To the right of a cable winder, a screen has to stop the cable's loose end from swinging off the table. The end flies 140 to 185 mm above the table, and the screen should cover y 100 to 240, with x measured right from the machine's centre and y back from the cabinet's front, which is 110 mm behind the table's front edge. Two M5 tapped holes in the table, at x 312 and y 101 and 245, are the only fixing. For different cables the operator sets the screen's outer face anywhere from x 355 to 430. The table ends at x 390, so at the wider settings the screen overhangs it. The winder's skirt reaches x 151 and a frame post starts at y 300. A person may push the top with 100 N. It is handled daily in a clean indoor plant; 120 a year.

One folded angle does the job: a foot on the table and an upright 208 mm high, which is 23 mm above the highest cable end. It is 174 mm long, from y 86 to 260.

Hands and cable rub on it all day, so I use brushed 304 stainless, which has no paint to wear off. At 4 mm it needs no ribs: 100 N at the top gives about 48 MPa across the slotted foot. It is laser cut and folded once, with an inside radius equal to the thickness.

Two slots, 5.5 mm wide, run across the foot. They let the outer face move from x 440 in to 345, which covers the range asked for. Fully in, the foot still ends 27 mm short of the skirt. The upright's top corners are rounded to 3 mm.

CAD program (build123d, mm):

```python
"""Side shield."""

import math
from functools import cache
from build123d import *

def grid(us, vs):
    return [(u, v) for u in us for v in vs]


def polar(radius, angle, centre=(0, 0)):
    return (centre[0] + radius * math.cos(math.radians(angle)), centre[1] + radius * math.sin(math.radians(angle)))


CLEAR = {3: 3.4, 4: 4.5, 5: 5.5, 6: 6.6, 8: 9}  # ISO 273, medium
SHIELD_X, SHIELD_Y, SHIELD_HIGH, SHIELD_T = (273, 440), (86, 260), 208, 4
SHIELD_SCREWS, SHIELD_SLOT = grid((312,), (101, 245)), 95
AXES = {"X": Vector(1, 0, 0), "Y": Vector(0, 1, 0), "Z": Vector(0, 0, 1)}
CUT = Mode.SUBTRACT


def across(axis, level):
    return {"X": Plane.YZ.offset(level), "Y": Plane.XZ.offset(-level), "Z": Plane.XY.offset(level)}[axis]


def way_of(way):
    return AXES[way[1]] * (1 if way[0] == "+" else -1) if isinstance(way, str) else Vector(way)


def pull(sketch, axis, start, end, mode):
    extrude(sketch.sketch, amount=abs(end - start), dir=AXES[axis] * math.copysign(1, end - start), mode=mode)


def prism(outline, axis, start, end, mode=Mode.ADD):
    """An extruded outline; a corner's third number is its radius."""
    with BuildSketch(across(axis, start)) as sketch:
        Polygon(*(corner[:2] for corner in outline), align=None)
        for corner in outline:
            if len(corner) > 2:
                fillet(sketch.vertices().sort_by_distance((*corner[:2], 0))[0], corner[2])
    pull(sketch, axis, start, end, mode)


def slots(width, lines, axis, start, end):
    with BuildSketch(across(axis, start)) as sketch:
        for a, b in lines:
            SlotCenterPoint((Vector(a) + Vector(b)) / 2, b, width)
    pull(sketch, axis, start, end, CUT)


def flange(a, b, out, up, leg, t, angle=90):
    """Folds a straight leg onto the edge a-b of a sheet's outer face, at an inside radius of one thickness."""
    a, b, out, centre = Vector(a), Vector(b), way_of(out), (0, 2 * t)
    with BuildSketch(Plane(a, x_dir=out, z_dir=out.cross(way_of(up)))) as sketch:
        with BuildLine():
            outer, inner = (CenterArc(centre, r, -90, angle) for r in (2 * t, t))
            run = Vector(polar(leg, angle))
            Polyline(outer @ 1, outer @ 1 + run, inner @ 1 + run, inner @ 1)
            Line(outer @ 0, inner @ 0)
        make_face()
    extrude(sketch.sketch, amount=(b - a).length, dir=(b - a).normalized())


@cache
def make_side_shield():
    edge = SHIELD_X[1] - 2 * SHIELD_T
    with BuildPart() as piece:
        prism([(SHIELD_X[0], SHIELD_Y[0], 2), (edge, SHIELD_Y[0]), (edge, SHIELD_Y[1]), (SHIELD_X[0], SHIELD_Y[1], 2)], "Z", 0, SHIELD_T)
        flange((edge, SHIELD_Y[0], 0), (edge, SHIELD_Y[1], 0), "+X", "+Z", SHIELD_HIGH - 2 * SHIELD_T, SHIELD_T)
        fillet(piece.edges().filter_by(Axis.X).group_by(Axis.Z)[-1], 3)
        slots(CLEAR[5], [((x - 2, y), (x + SHIELD_SLOT, y)) for x, y in SHIELD_SCREWS], "Z", 0, SHIELD_T)
    return piece.part


result = make_side_shield()
```
